An electromagnet under the ceiling of an air shower holds the door shut. If someone pulls at the locked door, the magnet drags outward with up to 1800 N. The ceiling is only 1.5 mm stainless 304, so we need a part above it that leads this pull into the door header, the upright wall at the ceiling's edge.

Measure from the header's inner face (y 0), the ceiling's upper face (z 0) and the magnet's middle (x 0). The pull acts at z -37, toward the header. Two M6 screws come up from below at x ±50, y 65. Between them, at y 58.5, sits a cable bush with a head 14 across. Ceiling and header meet in a bend of inside radius 3.

Room: the header's lip hangs at z 82, and cables run from y 90 on. Dry, 5 to 40 °C. Yearly number: 600.

The pull acts below the ceiling, so it tips the magnet as well as dragging it. The bracket must hold the screws and brace them against the header over some height.

I fold a channel from 3 mm stainless 304, 140 wide and 75 high, reaching 80 in from the header. Its floor lies on the ceiling, and its two cheeks are welded to the header. There they are 68 high: 1800 N x 78 mm, from the pull to the cheeks' middle, is 140 N m. Two cheeks of 3 x 68 have 4,600 mm³, so they see about 30 MPa.

The floor starts 5 from the header and the cheeks touch it only from 7 up, which keeps both off the ceiling's bend. M6 clinch nuts in the floor take the screws from below. They sit 17 from the cheeks' inner faces, so the floor bends over a short span only. A 20 mm hole clears the cable bush by 3 all round.

The model, in CadQuery:

```python
"""Lock bracket. Its cheeks butt on the header, on y = 0; its floor stays clear of the ceiling's bend."""

import cadquery as cq

DEPTH = 1250
T, BEND_R = 1.5, 3  # sheet and inside bend radius
FRONT = -DEPTH / 2
CLINCH = {4: (5.4, 7.9, 2), 5: (6.4, 8.7, 2), 6: (8.7, 11, 4)}  # hole, body, height
BEAM_T = 3
BEAM_R = 4
BUSH_HOLE = 10
SEAL_SET = 5
DOOR_T = 40
STOP_D = 30
STOP_FACE = FRONT + DOOR_T + SEAL_SET
STOP_Y = STOP_FACE + STOP_D / 2
LOCK_X = -290
LOCK = (170, 24, 41)
LOCK_SCREW = 50
ARMATURE = (130, 12, 33)
ARMATURE_LIFT = 2.5
LOCK_Y = FRONT + DOOR_T + ARMATURE_LIFT + ARMATURE[1] + LOCK[1] / 2
LOCK_SCREWS, LOCK_THREAD = [(LOCK_X + s * LOCK_SCREW, LOCK_Y) for s in (-1, 1)], 6
LOCK_BRACKET = (140, 80, 75)  # leads the magnet's pull into the door header


def trough(width, length, height, r):
    """A block on z = 0, from y = 0, with its two long bottom edges rounded."""
    return (
        cq.Workplane("XY")
        .box(width, length, height, centered=(True, False, False))
        .edges("|Y and <Z")
        .fillet(r)
    )


def drill(points, d, depth):
    return cq.Workplane("XY").pushPoints(points).circle(d / 2).extrude(depth)


width, depth, height = LOCK_BRACKET
setback, header = BEND_R + 2, FRONT + T

channel = (
    trough(width, depth - setback, height, BEAM_R + BEAM_T)
    .cut(trough(width - 2 * BEAM_T, depth - setback, height, BEAM_R).translate((0, 0, BEAM_T)))
    .translate((0, setback, 0))
)
cheeks = (
    cq.Workplane("XY", origin=(0, 0, BEAM_T + BEAM_R))
    .pushPoints([(s * (width - BEAM_T) / 2, setback / 2) for s in (-1, 1)])
    .box(BEAM_T, setback, height - BEAM_T - BEAM_R, centered=(True, True, False))
)

result = (
    channel.union(cheeks)
    .cut(drill([(x - LOCK_X, y - header) for x, y in LOCK_SCREWS], CLINCH[LOCK_THREAD][0], BEAM_T))
    .cut(drill([(0, STOP_Y - header)], 2 * BUSH_HOLE, BEAM_T))
)
```
